Two of these carry the coils of a hum-cancelling guitar pickup. Each holds 5,000 turns of 0.056 mm enamelled wire, about 21 mm² of winding section, and six M5 × 12 steel pole screws, 10.4 mm apart in a row. The poles are turned to set their height.

Datum: the middle of the bobbin's seat, which rests on a bar magnet 3.2 thick. The magnet's near edge is 2.65 to one side of the pole row, and it is 60 long. A base plate lies 3.2 below the seat, with 2.4 mm holes on the pole row at x ±20.8. The second bobbin's row is 18 away on the magnet's side. The pickup's cover is 9.2 above the seat, 10 from the row on the outer side, and 34.5 from the middle at each end. Over one bobbin's poles it has 5.6 mm holes, through which they are turned; over the other's it is closed, and they are set flush with the bobbin's top before it goes on.

Expect winding tension, hot wax and a soldering iron nearby. 8,000 a year.

PBT with 30 % glass stands hot wax and nearby soldering, stays stiff under the wire and takes tapped threads. At 8,000 a year it is moulded, with two slides that form the winding's room.

The flanges are 66 × 17 mm, so two bobbins fit side by side with 1 mm between them. From seat to top it is 9 mm high, 0.2 mm under the cover. Flanges of 1.2 mm leave 6.6 mm between them, and the core leaves 3.5 mm at its ends: 23 mm² for 21 mm² of wire. The flanges thin by 1° toward their rims so that the slides draw.

The core is 59 × 7.4 mm and leaves 1.2 mm beside each M5 thread, 1 mm at the ends. Five small holes core out the lumps between the poles.

The outer two run on through 4.4 mm bosses that reach down past the magnet to the base, where tapping screws hold the bobbin.

CAD program (CadQuery, mm):

```python
"""Bobbin."""

import cadquery as cq
from math import radians, tan

POLE_D = 5
HUM_POLE_PITCH = 10.4
BOBBIN_L, BOBBIN_W, BOBBIN_H, FLANGE_T, CORE_L, CORE_W, BOSS_D, BOBBIN_PILOT = 66, 17, 9, 1.2, 59, 7.4, 4.4, 1.7
MAGNET = (60, 12.7, 3.2)
DRAFT = 1


def six(pitch):
    return [(i - 2.5) * pitch for i in range(6)]


BOSS_XS = (-2 * HUM_POLE_PITCH, 2 * HUM_POLE_PITCH)


def drill(body, places, z, d, depth):
    """Flat-bottomed holes that go in along -z of each place."""
    holes = cq.Workplane("XY", origin=(0, 0, z)).pushPoints(places).circle(d / 2).extrude(-depth)
    return body.cut(holes)


def bobbin_blank():
    """The flanges thin toward their rims, so that the slides draw."""
    rim = FLANGE_T - BOBBIN_W / 2 * tan(radians(DRAFT))
    half = [(0, FLANGE_T), (BOBBIN_W / 2, rim), (BOBBIN_W, rim), (BOBBIN_W, BOBBIN_H - rim), (BOBBIN_W / 2, BOBBIN_H - rim), (0, BOBBIN_H - FLANGE_T)]
    winding = (
        cq.Workplane("YZ")
        .polyline(half + [(-y, z) for y, z in half[-2:0:-1]])
        .close()
        .extrude(BOBBIN_L, both=True)
    )
    core = cq.Workplane("XY").slot2D(CORE_L, CORE_W).extrude(BOBBIN_H)
    bosses = cq.Workplane("XY").pushPoints([(x, 0) for x in BOSS_XS]).circle(BOSS_D / 2).extrude(-MAGNET[2])
    pilot = cq.Solid.makeCone(BOBBIN_PILOT / 2 + 0.06, BOBBIN_PILOT / 2 - 0.06, MAGNET[2] + BOBBIN_H)
    pilots = (
        cq.Workplane("XY", origin=(0, 0, -MAGNET[2]))
        .pushPoints([(k * HUM_POLE_PITCH, 0) for k in range(-2, 3)])
        .eachpoint(lambda loc: pilot.moved(loc), True)
    )
    return (
        cq.Workplane("XY")
        .slot2D(BOBBIN_L, BOBBIN_W)
        .extrude(BOBBIN_H)
        .cut(winding)
        .union(core)
        .union(bosses)
        .cut(pilots)
    )


result = drill(bobbin_blank(), [(x, 0) for x in six(HUM_POLE_PITCH)], BOBBIN_H, POLE_D, BOBBIN_H)  # M5
```
